Inside an electric leg, a long ball screw turns within a hollow rod that slides over it. This part steadies the screw's free end.

- The screw ends in a Ø25 journal. From its Ø40 shoulder there are 20 mm to a circlip groove.
- The rod's bore is 45 mm, plain drawn tube, and has no other way out for the air beyond the screw's tip.
- The rod slides at up to 600 mm/s while the screw turns at up to 3,000 rpm.
- The rod is pushed on over the part at assembly.
- It carries no planned load, only whip and the screw's own weight. It must not score the rod, and gets little grease.
- Yearly need: 120.

Sliding on a plain steel bore with little grease calls for a plastic; acetal runs dry and won't score the rod. It is turned from bar, since 120 simple rings a year don't justify a mould.

The length is 20 mm, to fill the journal between shoulder and circlip. The bore is 25.1 mm, an easy fit.

The outside is 44.6 mm, which leaves 0.2 mm all round. That gap is also the air's main path: the rod displaces 1,590 mm² × 0.6 m/s through about 28 mm², so the air moves at some 34 m/s. A much closer fit would make the rod act as a pump.

Chamfers of 1 mm outside lead it into the rod, and 0.5 mm inside lead it onto the journal.

CAD program (FreeCAD, mm):

```python
"""Tip bush."""

import FreeCAD as App
import Part
from FreeCAD import Vector

TIP_D = 25
BUSH_L = 20
ROD_BORE = 45
BUSH_OUT = ROD_BORE - 0.4
BUSH_IN = TIP_D + 0.1


def rims(shape, diameter):
    """The circular edges of the given diameter."""
    return [e for e in shape.Edges
            if isinstance(e.Curve, Part.Circle) and abs(2 * e.Curve.Radius - diameter) < 0.001]


bush = Part.makeCylinder(BUSH_OUT / 2, BUSH_L, Vector(0, 0, 0))
bush = bush.cut(Part.makeCylinder(BUSH_IN / 2, BUSH_L, Vector(0, 0, 0)))
bush = bush.makeChamfer(1, rims(bush, BUSH_OUT))
bush = bush.makeChamfer(0.5, rims(bush, BUSH_IN))

result = bush
Part.show(result)
```
